- Sits at each end of a servo motor's magnet rotor and lets the rotor be balanced by adding small weights. Rotor about 0.5 kg, up to 6,000 rpm.
- Shaft seat: 18.04 across.
- Rotor core between the discs: 40 long and 36 across. Magnets stand on it up to a 38.6 circle, in rows totalling 39 in length, and mustn't creep out endwise.
- A glass bandage is wound straight over magnets and discs, so it needs an even surface from end to end.
- The disc lies close to the magnets' ends and mustn't short their field.
- At the front, 2.5 is free between the core and a collar on the shaft, and the disc fills it; at the rear there is 3.5.
- Twelve thousand a year.

Steel would carry the magnets' field from pole to pole, so the disc is brass. A flat disc at 12,000 a year is a stamping; the bore is then reamed to 18 mm, which gives a 0.04 mm press fit on the shaft.

The outside is 38.6 mm, level with the magnets' crowns, so the bandage runs on without a step and its ends have something firm to bond to. The same diameter covers the magnets' ends and keeps them from creeping.

Eight 3 mm holes on a 28 mm circle take the weights. In a disc 2.5 mm thick, one hole filled with steel adds 17.7 mm³ × 0.00785 g/mm³ × 14 mm = 1.9 g mm. For 0.5 kg that shifts the centre of mass by about 4 µm, a useful step for this rotor. Weights in two neighbouring holes can share a correction that falls between them.

CAD program (CadQuery, mm):

```python
"""Balancing disc."""

import cadquery as cq

CORE_BORE = 18
CORE_FLAT = 16.3
MAGNET_T = 3
DISC_T, DISC_HOLES, DISC_HOLE_PCD, DISC_HOLE_D = 2.5, 8, 28, 3

ROTOR_D = 2 * (CORE_FLAT + MAGNET_T)

result = (
    cq.Workplane("XY")
    .circle(ROTOR_D / 2)
    .circle(CORE_BORE / 2)
    .polarArray(DISC_HOLE_PCD / 2, 0, 360, DISC_HOLES)  # take the balancing weights
    .circle(DISC_HOLE_D / 2)
    .extrude(DISC_T)
)
```
